A pallet truck lifts with one upright hydraulic cylinder, whose foot is pinned between two lugs on a 12 mm steel bulkhead. Design the lug; we need 600 a year, two per truck. Measured from the pin's axis, the bulkhead's face is 47 mm in front. The pin is 20 mm, the cylinder's eye is 60 mm wide, and each lug's inner face stands 31 mm from the eye's middle. The cylinder pushes down, at most 5 degrees off upright, with 27 kN in normal lifting and 35.3 kN at the relief valve, shared by both lugs. A wall that moves with the forks passes 44 mm behind the axis, a hose port begins 129 mm above it, and a turning shaft lies 150 mm below. Both bores must line up so that the pin goes in by hand.

At the relief valve each lug takes 17.7 kN, 47 mm out from the bulkhead. I cut it from 12 mm S355 by laser, which leaves 17,700/(20 x 12) = 74 MPa under the pin.

The lug's own bending is slight. What matters is the plate behind it: 17.7 kN x 47 mm is 830 N m, which tries to bend the bulkhead out of its plane. So the foot is 228 mm tall, and the couple at its ends falls to about 3.6 kN. From there the outline tapers to a nose with 28 mm corners, which leaves 18 mm of metal behind the hole and 16 mm of air to the moving wall.

Both lugs are welded to the bare bulkhead and their 20 mm holes reamed in one pass, since welding would pull finished holes out of line.

CAD program (FreeCAD, mm):

```python
"""Cylinder lug. x points forward to the bulkhead and z up, both from the truck's zero: the pin's axis lies at x = 258, z = 330. y = 0 is the middle of the lug's thickness."""

import FreeCAD as App
import Part
from FreeCAD import Vector

PIN = 20
CYLINDER_X = 258
CYLINDER_FOOT = 330
RIB_T = 12
BULKHEAD_X = 305
Y = Vector(0, 1, 0)

points = [(BULKHEAD_X, 212), (BULKHEAD_X, 440), (BULKHEAD_X - 14, 440), (CYLINDER_X - 28, CYLINDER_FOOT + 18), (CYLINDER_X - 28, CYLINDER_FOOT - 25), (BULKHEAD_X - 14, 212)]
outline = Part.makePolygon([Vector(x, -RIB_T / 2, z) for x, z in points + points[:1]])
lug = Part.Face(outline).extrude(Y * RIB_T)

corners = [e for e in lug.Edges if abs(e.CenterOfMass.x - (CYLINDER_X - 28)) < 0.01 and abs(e.CenterOfMass.y) < 0.01]
lug = lug.makeFillet(28, corners)

pin_hole = Part.makeCylinder(PIN / 2, 2 * RIB_T, Vector(CYLINDER_X, -RIB_T, CYLINDER_FOOT), Y)

result = lug.cut(pin_hole)
Part.show(result)
```
